On each side of a 200 kg cart, a rocker carries a drive wheel in front and a caster behind. Measure from the axle, 75 mm up. The hinge is 160 mm back and 23 down, in a boss with a 30 mm spigot. The caster's mounting pad is centred 270 back, with its top 31 up and a slot 30.3 long. A gearbox bolts to the inboard face and a bearing housing to the outboard face. Both have 50 mm pilots, 2.5 and 3 mm high, and share four M6 screws on a 70 mm circle.

Rubber stops 50 mm long hang 106 mm above axle height, over the axle and over the caster, and must be met at 2.2 degrees of swing. The tyre carries 400 N, sideways friction 0.6, and the caster 930 N up to 295 back. Keep 25 mm off the floor. 400 a year.

All of this lies in one upright plane, so the rocker is a single laser-cut plate of S235, with the pilot and boss bores finished on a mill.

The two pilots enter the same 50 mm bore from opposite faces and need 5.5 mm, so 8 mm plate keeps them 2.5 apart. Sideways grip bends it flatwise: 0.6 × 400 = 240 N, up to 143 mm from the boss's edge. That is 34 N m on a section about 88 deep and 8 thick, or 37 MPa.

Two horns rise toward the stops. Their tops are cut at the swing angle, so they land flat on the rubber. A 30 by 5 tab sets the caster's pad square before welding. The lower edge runs down round the hinge and stays 30 mm off the floor. Ahead of the pad 36 mm of depth remain, and 930 N × 65 mm gives 35 MPa. Cut edges are broken by 0.3.

CAD program (CadQuery, mm):

```python
"""Swing plate. The rocker, from the drive to the rear caster. Origin: on the axle; x along the vehicle, y up."""

import math
import cadquery as cq

DECK_Z = 213
SKIN = 2  # sheet of shell, panels and trays
EDGE_BREAK = 0.3  # on the cut edges that a hand meets, where a piece is too large for the tumbler
TUBE = 25
RAIL_Z = DECK_Z - SKIN - TUBE / 2
RAIL_UNDER = RAIL_Z - TUBE / 2
CASTER_Y = 270
CASTER_H = 100
WHEEL_D = 150
AXLE_Z = WHEEL_D / 2
PLATE_T = 8
PLATE_R = 44
PILOT_D = 50
FLANGE_PCD = 70
HINGE_Y, HINGE_Z, SWING = 160, 52, 2.2
ARM_R, KEEL_Z, WAIST, NECK_Z, HORN_W, HEEL_H = 22, 37, (90, 104), 150, 30, 8
CASTER_PAD, CASTER_TAB = (100, 72, 6), (30, 5)
STOP_PAD = (19, 50, 5)
BOSS_SPIGOT = 30
STOP_Y, STOP_Z = (0, CASTER_Y), RAIL_UNDER - STOP_PAD[2]
CLEAR = {3: 3.4, 4: 4.5, 5: 5.5, 6: 6.6, 8: 9}


def horn(y):
    """The two top corners of the rocker's horn at y; it lands flat on its stop pad."""
    swing = math.radians(SWING)
    return [(at, HINGE_Z + (STOP_Z - HINGE_Z - abs(at - HINGE_Y) * math.sin(swing)) / math.cos(swing)) for at in (y - HORN_W / 2, y + HORN_W / 2)]


deburred = True

(fore, aft), keel, sole = map(horn, STOP_Y), HINGE_Z - ARM_R, CASTER_H + CASTER_PAD[2]
toe, heel = CASTER_Y - CASTER_PAD[1] / 2 - 4, CASTER_Y + CASTER_PAD[1] / 2 - 6
knee, neck, ankle = (HINGE_Y + 14, keel), (aft[0][0], NECK_Z), (aft[1][0], sole + 2.5 * HEEL_H)
corners = [(0, KEEL_Z), knee, (toe, sole), (heel, sole), (heel, sole + HEEL_H), ankle, *aft[::-1], neck, WAIST, (fore[1][0], WAIST[1]), *fore[::-1], (fore[0][0], AXLE_Z)]

plate = cq.Workplane("XY").polyline([(y, z - AXLE_Z) for y, z in corners]).close().extrude(PLATE_T / 2, both=True)
for (y, z), radius in ((knee, ARM_R), (WAIST, 60), (neck, 15), (ankle, 10), *((corner, 3) for corner in fore + aft)):
    plate = plate.edges(cq.selectors.NearestToPointSelector((y, z - AXLE_Z, 0))).fillet(radius)

plate = (
    plate.union(cq.Workplane("XY").circle(PLATE_R).extrude(PLATE_T / 2, both=True))
    .edges("|Z")
    .filter(lambda e: abs(math.hypot(e.Center().x, e.Center().y) - PLATE_R) < 0.01 and abs(e.Center().y) > 1)
    .fillet(8)
)

tab = (
    cq.Workplane("XY")
    .center(CASTER_Y, sole - AXLE_Z - CASTER_TAB[1] / 2)
    .rect(*CASTER_TAB)
    .extrude(PLATE_T / 2, both=True)
)
plate = plate.union(tab)

holes = (
    cq.Workplane("XY")
    .circle(PILOT_D / 2)
    .extrude(PLATE_T, both=True)
    .union(cq.Workplane("XY").polarArray(FLANGE_PCD / 2, 45, 360, 4).circle(CLEAR[6] / 2).extrude(PLATE_T, both=True))
    .union(cq.Workplane("XY").center(HINGE_Y, HINGE_Z - AXLE_Z).circle(BOSS_SPIGOT / 2).extrude(PLATE_T, both=True))
)
plate = plate.cut(holes)

if deburred:
    plate = plate.faces("|Z").edges().chamfer(EDGE_BREAK)

result = plate
```
